Turn a motor's rotation into a 3.1 mm piston stroke: that is this part's whole job. It sits on the motor's shaft and carries a ball bearing, which the piston's rod runs on.

Heights are from the motor's front face. The shaft is 2 mm across and ends at 9 mm. From 2.5 mm up it has a flat, 0.5 mm from its axis. The bearing is 8 mm inside, 16 mm outside and 5 mm wide, with its middle at 5.3 mm. Its inner ring is 10.6 mm across outside, and the outer ring starts at 11 mm. Fixed walls lie at 2.2 and 9.4 mm.

It runs at 8,000 rpm, warm, with up to 33 N from the piston. The motor's stall torque is 35 mN·m or more. Nothing may work loose. Make 200,000 a year.

Half the stroke gives the throw, 1.55 mm. Acetal moulds accurately at this size and takes press fits without cracking, so no screw or key is needed.

The bearing's seat is 8.04 mm across, a light press in the 8 mm ring, with a lead-in at its end. A flange 10 mm across and 1 mm thick stops the inner ring and stays clear of the outer one. The part spans 2.8 to 8.8 mm, so it keeps 0.6 mm from both walls.

The bore is D-shaped, 1.94 mm across for the 2 mm shaft, with its flat 0.47 mm from the axis. The flat carries the torque. It faces away from the throw, where the bearing's seat comes nearest to the shaft, and leaves 2.0 mm there.

The other side would be a thick lump that sinks as it cools. A 2 mm blind hole, 5 mm deep, cores it out. Between it and the bore stands 1.0 mm, the thinnest wall round the shaft. The mould parts under the flange, clear of the bearing's seat.

The part in CadQuery (millimetres):

```python
"""Eccentric. The origin is on the shaft's axis at the bearing's middle, 5.3 mm above the motor's front face."""

import math
import cadquery as cq

DRAFT = 1
SHAFT_D = 2
THROW = 1.55
BEARING_BORE = 8
BEARING_W = 5


def tan(degrees):
    return math.tan(math.radians(degrees))


def turned(y, *points):
    """Revolves (radius, height) points about the vertical axis at y."""
    return (
        cq.Workplane("XZ", origin=(0, y, 0))
        .polyline(points)
        .close()
        .revolve(360, (0, 0, 0), (0, 1, 0))
    )


def peg(y, d, z0, z1, draft=DRAFT):
    """A boss or hole, d across at z0, that narrows toward z1."""
    return turned(y, (0, z0), (d / 2, z0), (d / 2 - abs(z1 - z0) * tan(draft), z1), (0, z1))


half = BEARING_W / 2
eccentric = turned(
    THROW,
    (0, -half),
    (BEARING_BORE / 2 - 0.2, -half),
    (BEARING_BORE / 2 + 0.02, 0.4 - half),
    (BEARING_BORE / 2 + 0.02, half),
    (5, half),
    (5, half + 1),
    (0, half + 1),
).cut(peg(THROW + 1.4, 2, half + 1, 1 - half))

# D bore
bore_r = (SHAFT_D - 0.06) / 2
flat_y = -0.47
flat_x = math.sqrt(bore_r**2 - flat_y**2)
d_bore = (
    cq.Workplane("XY", origin=(0, 0, -half))
    .moveTo(-flat_x, flat_y)
    .threePointArc((0, bore_r), (flat_x, flat_y))
    .close()
    .extrude(BEARING_W + 1)
)

result = eccentric.cut(d_bore)
```
